A pale blue accent ring is wanted round the side caps of a robot's ball joint, one on each side, so 3,000 a year. It is decoration only and carries no light, and no load but a push on the cap. Measured from the centre of the joint's flat side, which is 87 mm across, there is a 42 mm hole through which the cap's two snap hooks pass. The cap is 74 mm across, and once it has snapped in, its flat back stands 1.5 mm off the flat side and its edge rises to 3.3 mm. Its hooks still catch if it stands up to 0.2 mm higher, but only the ring keeps it from sinking lower. At the front, the flat side has a pocket for the stub of the ring's gate, 7 mm wide and 0.6 mm deep, from 38.5 to 42.5 mm from the centre. Nothing else is available to hold the ring, and visitors can reach it with their fingers.

The cap leaves a 1.5 mm gap over the flat side, and that gap can hold the ring without screws or glue. So the ring has a thin web, 1.5 mm thick, that reaches inward under the cap to a 44 mm bore. The cap rests on it and traps it. The web must not come out thinner, or the cap rattles; up to 0.2 mm thicker, the hooks still catch. The bore stays 1 mm clear of the hole all round, out of the hooks' way.

What shows is the band outside the cap. It starts at 74.9 mm diameter, which leaves 0.45 mm round the cap's edge, and ends at 84 mm, just inside the edge of the flat side. It rises to 2.6 mm, lower than the cap's edge, and its outer face slopes in by 1.5 mm, so a finger slides over it and finds no edge to pull. Only at the gate's pocket, which reaches 0.5 mm past the ring, may a nail get under the edge; the cap still holds the web there.

The colour goes right through, so scratches do not show white: it is moulded in tinted polycarbonate, with all faces open to a plain two-part mould. The gate lies under the outer edge, and the ring is fitted with the gate's stub in the pocket.

The part in CadQuery (millimetres):

```python
"""Knuckle ring. Tinted trim, not lit, round the knuckle cap, which traps its web."""

import cadquery as cq

KNUCKLE_RING_D = 84
KNUCKLE_CAP_D = 74
KNUCKLE_EYE = 42
RING_WEB = 1.5

inner = KNUCKLE_CAP_D / 2 + 0.45
result = (
    cq.Workplane("XZ")
    .polyline([
        (KNUCKLE_EYE / 2 + 1, 0),
        (KNUCKLE_RING_D / 2, 0),
        (KNUCKLE_RING_D / 2 - 1.5, 2.6),
        (inner + 0.1, 2.6),
        (inner, RING_WEB),
        (KNUCKLE_EYE / 2 + 1.1, RING_WEB),
    ])
    .close()
    .revolve(360, (0, 0, 0), (0, 1, 0))
)
```
